Two suspension arms of a tracked robot swing on one pin, side by side between two steel plates 5 mm thick and 71 mm apart. The arms turn on plastic bushes of 20 mm bore. Their sleeves are 32 mm long, with their middles 17.7 mm to either side of the gap's middle. The inner plate has a 20 mm reamed hole and the outer one a 10.3 mm hole. The pin goes in from the inner side, while springs push the arms up to 1 mm out of line. It must not turn loose, and must come out again after years in mud. A stone under one wheel can tilt an arm on the pin with 240 N m. Forty are needed a year.

The bushes need a smooth shaft that doesn't rust, so I turn the pin from 303 stainless bar, to 19.95 mm for a running fit.

Its far end stops against the outer plate and is tapped M10, 20 mm deep, so one screw through the 10.3 mm hole clamps it. The last 4 mm taper to 17 mm. That finds a bore up to 1.5 mm out of line and draws the arms true as the pin goes in.

The other end stands 12 mm out behind the inner plate, with two flats 17 mm apart. A spanner there holds the pin while the screw is turned, and can work it free later. The whole pin is 88 mm long.

The 240 N m reach the pin as a couple between an arm's two bushes. It bends the pin with about 154 N m, or 200 MPa. Annealed 303 begins to yield about there, so the bar must be cold-drawn.

The part in build123d (millimetres):

```python
"""Pivot pin."""

from build123d import *

PLATE_T = 5
PIN_D = 19.95
PIN_THREAD = 20
PIN_LEAD = (17, 4)
PIN_FLATS, PIN_FLATS_L, PIN_GRIP = 17, 10, 12  # for a spanner, behind the inner plate
FRAME_GAP = 71
FRAME_OUT = FRAME_GAP / 2 + PLATE_T
ON_FLOOR = (Align.CENTER, Align.CENTER, Align.MIN)


def turned(*profile):
    """Adds a body of revolution about z from (radius, z) corners."""
    with BuildSketch(Plane.XZ) as section:
        Polygon(*profile, align=None)
    revolve(section.sketch, Axis.Z)


def stepped(steps, edge=0.5):
    """The (radius, z) corners of a run of (diameter, from, to) steps, with a lead-in on each proud corner."""
    corners = []
    for k, (d, start, end) in enumerate(steps):
        before, after = steps[k - 1][0] if k else 0, steps[k + 1][0] if k + 1 < len(steps) else 0
        corners += [(d / 2 - edge, start), (d / 2, start + edge)] if d - before > 3 * edge else [(d / 2, start)]
        corners += [(d / 2, end - edge), (d / 2 - edge, end)] if d - after > 3 * edge else [(d / 2, end)]
    return corners


def solid_of(outside, inside=None):
    turned(*outside, *(inside[::-1] if inside else [(0, outside[-1][1]), (0, outside[0][1])]))


PIN_END = -FRAME_OUT - PIN_GRIP
PIN_PROFILE = [*stepped([(PIN_D, PIN_END, 0)], 0.8)[:2], (PIN_D / 2, FRAME_GAP / 2 - PIN_LEAD[1]), (PIN_LEAD[0] / 2, FRAME_GAP / 2)]

with BuildPart() as pin:
    solid_of(PIN_PROFILE)
    with Locations((0, 0, FRAME_GAP / 2)):
        Hole(10 / 2, PIN_THREAD)  # tapped M10
    with Locations((0, 0, PIN_END)):
        with GridLocations(PIN_FLATS + PIN_D, 0, 2, 1):
            Box(PIN_D, PIN_D, PIN_FLATS_L, align=ON_FLOOR, mode=Mode.SUBTRACT)

result = pin.part
```
